- Front corner upright in the frame of a hood that travels with a machine's arm. The hood hangs from the arm at its top.
- Heights from the floor: top of the frame 1,780. At the foot, a 40 mm rail runs rearward with its top at 680.
- Joining from behind: 40 mm square rails centred at 1,290 and 1,760.
- Joining from the side: 40 mm square rails centred at 700 and 1,760.
- Two-millimetre panels lie flat on its outer side and front.
- Two uprights share the hood's front with its door, about 60 kg, centred 560 mm below the top.
- Worst load: the arm runs into its end stop from 1.33 m/s and halts in 50 mm.
- All joints are welded; 120 a year.

Halting from 1.33 m/s in 50 mm means 1.33²/(2 x 0.05) = 18 m/s². Each upright then holds half of 60 kg, which is 540 N, 560 mm below the frame's top: 302 N m.

A 40 x 40 x 3 square tube has a section modulus of 4,660 mm³, so it sees about 65 MPa even if panels and lower rails give no help. S235 is strong enough.

The 40 mm width matches the rails, so every joint is a plain butt weld and the panels lie on flush faces. The length is 1,780 − 680 = 1,100 mm, with the foot standing on the lower rail.

Both ends are sawn square. There are no holes, so one part serves left and right.

The part in build123d (millimetres):

```python
"""Hood post."""

from build123d import *

UP = (0, 0, 1)
RIGHT = (1, 0, 0)
REAR = (0, 1, 0)
SHEET = 2  # covers and cladding
TUBE, TUBE_WALL = 40, 3  # square tube of the frames
ARM_Z = (1280, 1780)
HOOD_Y = (-630, 2320)
LIP_TOP = 680
FRAME_Y = (HOOD_Y[0] + SHEET, HOOD_Y[1] - SHEET)
FRAME_FOOT = LIP_TOP


def pair(size, middle=0):
    return (middle - size / 2, middle + size / 2)


def across(axis, at):
    """The sketch plane square to an axis: its x and y are the other two axes in their order."""
    return Plane.YZ.offset(at) if axis == "x" else Plane.XZ.offset(-at) if axis == "y" else Plane.XY.offset(at)


def sweep_along(face, axis, ends, mode=Mode.ADD):
    extrude(across(axis, ends[0]) * face, ends[1] - ends[0], dir={"x": RIGHT, "y": REAR, "z": UP}[axis], mode=mode)


def rounded(u, v, r):
    with BuildSketch() as sketch:
        with Locations((sum(u) / 2, sum(v) / 2)):
            RectangleRounded(u[1] - u[0], v[1] - v[0], r)
    return sketch.sketch


def hollow(axis, x, y, z, wall):
    """A length of cold-formed hollow section."""
    ends, u, v = {"x": (x, y, z), "y": (y, x, z), "z": (z, x, y)}[axis]
    sweep_along(rounded(u, v, 2 * wall), axis, ends)
    sweep_along(rounded((u[0] + wall, u[1] - wall), (v[0] + wall, v[1] - wall), wall), axis, ends, Mode.SUBTRACT)


with BuildPart() as post:
    hollow("z", pair(TUBE), (FRAME_Y[0], FRAME_Y[0] + TUBE), (FRAME_FOOT, ARM_Z[1]), TUBE_WALL)

result = post.part
```
